- Joins the outer shank strut of an ankle exoskeleton to the ankle's hinge.
- Datum: hinge centre; x forward, z up, outer side −y.
- Foot side: a tongue 5 mm thick, centred on y = 0, with its top rounded at 7 mm about the axis. It turns 35° one way and 25° the other. Keep within 8.5 mm of the axis below it.
- Bearings: two bonded bushes, 10 mm across, 3.05 mm long under a 12 mm flange. The flanges seat at y = ±5.7.
- Strut: a tip 3.8 mm thick, standing upright over the hinge and turned 10° so that it closes inward toward the heel. Its lower edge is at z = 12. It has M4 clearance holes 4 mm before and behind the centre, at z = 16.5.
- Angle sensor: sits on the outer face, held by M2 screws at x = ±5.7, z = 6.5.
- Worst bush load 450 N, at every stride.
- Dry room, touching carbon plate; 12 a year.

The joint must be narrow yet hold a turned strut firmly. I mill the fork from 7075-T6 and anodise it against corrosion beside the carbon.

The flange seats fix its width at 11.4 mm. A 5.6 mm slot leaves cheeks of 2.9 mm. The bushes are 3.05 mm long, so they stand 0.15 mm proud inside and take the side thrust, with 0.3 mm of play at the tongue. The round lower end has an 8 mm radius, which leaves 3 mm around each bush. The seat's 0.3 mm lead-in and the 0.3 mm chamfer on the bush's proud end leave 2.45 mm in contact, so a bush presses on its seat with 450 / (10 × 2.45) = 18 MPa.

Above the hinge stand two staggered tabs, 3.84 mm apart across the strut: the rear one outside it, the front one inside. One M4 screw enters from each side. With the strut turned 10°, this stagger gives each screw about 4.6 mm of metal; the opposite stagger would leave about 3.2 mm.

CAD program (build123d, mm):

```python
"""Lateral fork."""

import math
from build123d import *

ANKLE_Z = 111
SIDE_Y = 60  # with ANKLE_Z, the hinge's place in the whole exoskeleton, which tip_seat takes off again
LATERAL, MEDIAL = SIDES = (-1, 1)
TAPER = 10  # each shank strut closes in toward the heel
SEAT_GAP = 3.84
LEAD_IN = 0.3
RETAINER = 0.02
TIP_SCREW_U, TIP_DEPTH = 4, 4.5
FORK_R, FORK_HALF, FORK_GAP = 8, 5.7, 5.6
FORK_ROOF, FORK_SEAT = 7.5, 12
TIP_Z = FORK_SEAT + TIP_DEPTH
FORK_TOP = TIP_Z + TIP_DEPTH
ANKLE_BUSH_D = 10
FORK_SEAT_D = ANKLE_BUSH_D + RETAINER  # the shaft lines the bushes up while their retaining compound sets
ENCODER_SCREWS = [(x, 6.5) for x in (-5.7, 5.7)]


def outline(corners):
    """A face from corners (x, y, radius)."""
    with BuildSketch() as sketch:
        with BuildLine():
            FilletPolyline([c[:2] for c in corners], radius=[c[2] for c in corners], close=True)
        make_face()
    face = sketch.face()
    return face if face.normal_at().Z > 0 else -face


def facing(point, way):
    """A place at point with its z along way."""
    return Location(Plane(origin=point, z_dir=way))


def strut_axes(side):
    """The directions along a shank strut and outward from it."""
    cos, sin = math.cos(math.radians(TAPER)), math.sin(math.radians(TAPER))
    return Vector(cos, side * sin, 0), Vector(-sin, side * cos, 0)


def on_strut(side, u, v, out=0):
    """The point u along, v up and out from the middle of a shank strut."""
    along, outward = strut_axes(side)
    return Vector(0, side * SIDE_Y, ANKLE_Z + TIP_Z + v) + along * u + outward * out


def tip_seat(side, way):
    """Where a tip screw enters its tab, in the fork's frame: way is -1 at the rear tab, 1 at the front one."""
    return on_strut(side, way * TIP_SCREW_U, 0, -way * SEAT_GAP / 2) - Vector(0, side * SIDE_Y, ANKLE_Z)


def hole(place, diameter, depth):
    """Sinks a flat-ended hole from place into the piece being built."""
    with Locations(place):
        Cylinder(diameter / 2, depth, align=(Align.CENTER, Align.CENTER, Align.MAX), mode=Mode.SUBTRACT)


def tab_plan(side, way):
    """The quarter of the fork's top that stays as a tab: outside the strut at the rear, inside it in front."""
    along, outward = strut_axes(side)
    corner = outward * (-way * SEAT_GAP / 2)
    points = [corner + along * (way * u) + outward * (-way * n) for u, n in ((0, 0), (12, 0), (12, 8), (0, 8))]
    return outline([(p.X, p.Y, 0) for p in points])


def fork_profile():
    with BuildSketch() as profile:
        Circle(FORK_R)
        Rectangle(2 * FORK_R, FORK_TOP, align=(Align.CENTER, Align.MIN))
    return profile.face()


encoder = True

with BuildPart() as fork:
    extrude(Plane.XZ * fork_profile(), FORK_HALF, both=True)
    with BuildSketch(Plane.XY.offset(FORK_SEAT)):
        Rectangle(4 * FORK_R, 4 * FORK_R)
        add([tab_plan(LATERAL, way) for way in (-1, 1)], mode=Mode.SUBTRACT)
    extrude(amount=FORK_TOP, mode=Mode.SUBTRACT)
    with Locations((0, 0, FORK_ROOF)):
        Box(4 * FORK_R, FORK_GAP, 4 * FORK_R, align=(Align.CENTER, Align.CENTER, Align.MAX), mode=Mode.SUBTRACT)
    with Locations([facing((0, side * FORK_HALF, 0), (0, side, 0)) for side in SIDES]):
        CounterSinkHole(FORK_SEAT_D / 2, ANKLE_BUSH_D / 2 + LEAD_IN, FORK_HALF, 90)
    for way in (-1, 1):
        hole(facing(tip_seat(LATERAL, way), strut_axes(LATERAL)[1] * way), 4, FORK_HALF)
    for x, z in ENCODER_SCREWS if encoder else []:
        hole(facing((x, -FORK_HALF, z), (0, -1, 0)), 2, FORK_HALF)

result = fork.part
```
